- Binds the six coils of an ironless linear motor into one fin and joins them to the aluminium bar that carries them. Depths are in mm from the bar's face; + is toward the magnets.
- Coils: glued in a row 119.9 long, 42 wide and 7.4 thick, from −5.5 to +36.5.
- Skins: aramid paper, 0.3 thick, on both coil faces, 124 long, reaching to +37; a tongue 116 long reaches into the pocket, to −1.5.
- Magnet gap: 9 wide, closed by a steel spine at +38.
- Bar: a pocket 126.6 × 12.6, 8 deep, with 0.3 of glue round the sides.
- Wiring: coil links and a 3 mm thermistor lie at the coils' heads inside the pocket, and are potted after soldering. Phase leads leave 20 mm from the middle, the thermistor's leads at the middle.
- Loads: 98 N peak along the row, 12 W of heat, a 330 V supply.
- 180 a year.

Coils and skins together are 8 mm thick, which leaves 0.5 mm on each side of a 9 mm gap. No resin can be spared on their faces, so the casting is only a rim between the skins and a root in the bar.

Epoxy is poured under vacuum, because trapped air would weaken the insulation and hold back heat. The mould closes on the two skins, which centres the coils. The rim is 2 mm thick at the ends and 0.5 mm at the tip. It is moulded to size, and the tip keeps 1 mm from the spine.

The root is 126 × 12 mm and fills the pocket up to its glue line. Less the notches, its flat sides give 2 × 119 × 8 − 111 = 1,793 mm² of bond, so 98 N loads the glue by only 0.05 MPa.

A groove 116 mm long and 7.4 mm wide leaves the coils' heads open for soldering. Two notches in its wall lead the phases and the thermistor out separately.

CAD program (CadQuery, mm):

```python
"""Coil casting. Epoxy, moulded to size: the fin's rim between the skins, and the root that is bonded into the bar's pocket.
The bar's face is at y = 17.5, and the magnets lie toward -Y: a depth in the brief is 17.5 - y."""

import cadquery as cq

CUTTER_R = 3.5
POLE_PITCH = 15
COILS, COIL_PITCH, COIL_Y = 6, POLE_PITCH * 4 / 3, 2
COIL_L, COIL_W, COIL_T = 19.9, 42, 7.4
COIL_BUILD, COIL_EYE_R, COIL_JOINT_L = 7.8, 1.5, 32
FIN_L, FIN_T, FIN_TIP_Y = 124, 8, -19.5  # the casting in the magnet gap
SKIN_T, SKIN_TONGUE_Y = (FIN_T - COIL_T) / 2, 19
ROOT_L = 126
ROOT_T = 12
ROOT_Y = 25.5
LINK_L, LINK_Y, LEAD_NOTCH_Y = 116, COIL_Y + COIL_JOINT_L / 2, 19.5  # groove for the coils' links
BAR_Y = (17.5, 27.5)
BAR_LEAD_X, BAR_LEAD_D = COIL_PITCH, 6
THERMISTOR_D = 3
THERMISTOR_Y = 20.5


def span(size, middle=0):
    return middle - size / 2, middle + size / 2


def row(count, pitch):
    return [(k - (count - 1) / 2) * pitch for k in range(count)]


def slab(x, y, z):
    return (
        cq.Workplane("XY")
        .box(x[1] - x[0], y[1] - y[0], z[1] - z[0], centered=False)
        .translate((x[0], y[0], z[0]))
    )


COIL_PLACES = [(x, COIL_Y, 0) for x in row(COILS, COIL_PITCH)]  # phases U, V, W, U, V, W
SKIN_PLACES = [(0, 0, -FIN_T / 2), (0, 0, COIL_T / 2)]


def make_coil():
    eye = (
        cq.Workplane("XY")
        .box(COIL_L - 2 * COIL_BUILD, COIL_W - 2 * COIL_BUILD, COIL_T)
        .edges("|Z")
        .fillet(COIL_EYE_R)
    )
    return (
        cq.Workplane("XY")
        .box(COIL_L, COIL_W, COIL_T)
        .edges("|Z")
        .fillet(COIL_EYE_R + COIL_BUILD)
        .cut(eye)
    )


def make_coil_skin():
    """Aramid paper, glued on each face of the coils: it insulates them and centres them in the mould; its tongue reaches into the root"""
    skin = slab(span(FIN_L), (FIN_TIP_Y, BAR_Y[0]), (0, SKIN_T))
    return skin.union(slab(span(LINK_L), (FIN_TIP_Y, SKIN_TONGUE_Y), (0, SKIN_T)))


def coil_pack():
    """The six coils, glued side by side between their two skins before they are cast."""
    coil, skin = make_coil(), make_coil_skin()
    pack = slab(span((COILS - 1) * COIL_PITCH + COIL_BUILD), span(COIL_JOINT_L, COIL_Y), span(COIL_T))  # the joints, and the eyes, which no resin reaches
    for place in COIL_PLACES:
        pack = pack.union(coil.translate(place))
    for place in SKIN_PLACES:
        pack = pack.union(skin.translate(place))
    return pack


def link_groove():
    """Room for the coils' links, the star point and the thermistor, with a notch for the phases' leads and one for the thermistor's."""
    return (
        slab(span(LINK_L), (LINK_Y, ROOT_Y), span(COIL_T))
        .union(slab(span(2 * BAR_LEAD_D, BAR_LEAD_X), (LEAD_NOTCH_Y, ROOT_Y), (0, ROOT_T / 2)))
        .union(slab(span(2 * THERMISTOR_D), (THERMISTOR_Y - THERMISTOR_D / 2, ROOT_Y), (0, ROOT_T / 2)))
    )


root = slab(span(ROOT_L), (BAR_Y[0], ROOT_Y), span(ROOT_T)).edges("|Y").fillet(CUTTER_R)

result = (
    slab(span(FIN_L), (FIN_TIP_Y, BAR_Y[0]), span(FIN_T))
    .union(root)
    .cut(link_groove())
    .cut(coil_pack())
)
```
